This is the rotating output of a robot joint drive, and it carries up to 170 N m from a planetary carrier to a limb. Levels are from the drive's mounting face, positive outward. The inner ring of a crossed roller bearing, 60 mm bore, lies from -11 to -3 mm. The carrier bears on the ring's inner end, and its hub ends at -7 mm. From the hub stand three 8 mm pins, 7 mm long, on a 26 mm circle starting on the x axis; it also has four M5 threads on 40 mm, 30° to each side of the x axis. A seal lip for 65 mm runs between -1 and 3 mm. The limb seats at 10 mm, with a 30 mm bore, six M5 clearance holes on 44 mm starting on the x axis, and two 6 mm dowels on the same circle on the y axis. A 3 mm encoder rod must turn with the part, on its axis. We need 2,400 a year.

Everything is concentric, so I turn it in one piece and drill it. The two dowels carry the torque: 170 / 0.044 = 3.9 kN each, which over 7 mm of a 6 mm dowel is 92 MPa. The three carrier pins press with 80 MPa. That asks for 7075.

The journal enters the bearing ring by 3.8 mm and stops 0.2 mm short of the carrier's hub. The four clamping screws therefore squeeze the ring between carrier and shoulder, and not hub against flange. Their heads are sunk 7.5 mm, below the limb's seat. Six threads, two dowels and four sunk heads take up all twelve places at 30° steps.

The 65 mm outside is also the seal's track. A 30 mm spigot, 2 mm high, centres the limb. It is hollowed to 24 mm to save weight, which leaves 3.8 mm over the pin holes. The encoder rod is bonded in a 3.1 mm hole, 6 mm deep.

The model, in FreeCAD:

```python
"""Hip flange. The output: the carrier's three pins drive it, and four screws draw both against the bearing's inner ring. Two dowels drive the link."""

import math
import FreeCAD as App
import Part
from FreeCAD import Vector

Z = Vector(0, 0, 1)
PITCH = {2: 0.4, 2.5: 0.45, 3: 0.5, 4: 0.7, 5: 0.8, 6: 1, 8: 1.25}
CLEARANCE = {2: 2.4, 2.5: 2.9, 3: 3.4, 4: 4.5, 5: 5.5, 6: 6.6, 8: 9}
COUNTERBORE = {2: 4.4, 2.5: 5.2, 3: 6.2, 4: 7.8, 5: 9.5, 6: 11}
LEAD_IN = 0.5
SLIP = 0.04
SEAT = 0.02
JOURNAL = 0.005


def ring(d, count, start=0):
    """Points on a pitch circle."""
    return [(d / 2 * math.cos(a), d / 2 * math.sin(a)) for a in (math.radians(start + 360 * k / count) for k in range(count))]


# The drive's sizes and the levels that follow from them. Its axis is z, its mounting face z = 0, its output on the side of +z.
ROD_GRIP = 5
out, flange_d, spigot, lip = 10, 65, 30, 3
link_m, link_pcd, dowel, clamp_pcd = 5, 44, (6, 14), 40
gear_length, hub, pins, rod = 20, (48, 4), (8, 26, 7), 3
cross, clamp = (60, 76, 8), (5, 16)
gears_at = -lip - cross[2]
hub_at = gears_at + hub[1]
thread_end = gears_at - 0.15 * gear_length
clamp_at = thread_end + 0.5 + clamp[1]
link_holes, dowel_holes = ring(link_pcd, 6), ring(link_pcd, 2, 90)
clamp_holes = ring(clamp_pcd, 2, 30) + ring(clamp_pcd, 2, -30)


def turned(profile):
    """Revolves a profile of (diameter, level) corners, or (diameter, level, chamfer), about the z axis."""
    corners = [Vector(corner[0] / 2, 0, corner[1]) for corner in profile]
    points = []
    for k, p in enumerate(corners):
        c = profile[k][2] if len(profile[k]) > 2 else 0
        if c:
            for q in (corners[k - 1], corners[(k + 1) % len(corners)]):
                points.append(p + (q - p).normalize() * c)
        else:
            points.append(p)
    face = Part.Face(Part.makePolygon(points + points[:1]))
    return face.revolve(Vector(0, 0, 0), Z, 360)


def drill(way, level, points, *steps):
    """Holes that enter at a level and run along way; each step is (diameter, depth)."""
    return [Part.makeCylinder(d / 2, depth, Vector(x, y, level), way) for x, y in points for d, depth in steps]


def tap(way, level, points, m, depth):
    """Blind tapped holes; the core hole runs on for two pitches."""
    return drill(way, level, points, (m, depth), (m - PITCH[m], depth + 2 * PITCH[m]))


def clear(way, level, points, m, depth, sunk):
    """Clearance holes for screws, counterbored where the heads are sunk."""
    return drill(way, level, points, (CLEARANCE[m], depth), (COUNTERBORE[m], sunk))


def dowel_seats(way, level, points, dowel):
    """Reamed blind holes that dowels are pressed into for half their length."""
    return drill(way, level, points, (dowel[0] - SEAT, dowel[1] / 2 + 1))


end, m = hub_at + 0.2, clamp[0]
flange = turned([(0, end), (cross[0] + JOURNAL, end, LEAD_IN), (cross[0] + JOURNAL, -lip), (flange_d, -lip, LEAD_IN), (flange_d, out, LEAD_IN), (spigot - SLIP, out),
                 (spigot - SLIP, out + 2, LEAD_IN), (0, out + 2)])
holes = drill(-Z, out + 2, [(0, 0)], (spigot - 6, out / 2 + 2))
holes += tap(-Z, out, link_holes, link_m, 2 * link_m + 1.5)
holes += clear(-Z, out, clamp_holes, m, out - end, out - clamp_at)
holes += dowel_seats(-Z, out, dowel_holes, dowel)
holes += drill(Z, end, ring(pins[1], 3), (pins[0], pins[2] + 1))
holes += drill(Z, end, [(0, 0)], (rod + 0.1, ROD_GRIP + 1))

result = flange.cut(holes).removeSplitter()
Part.show(result)
```
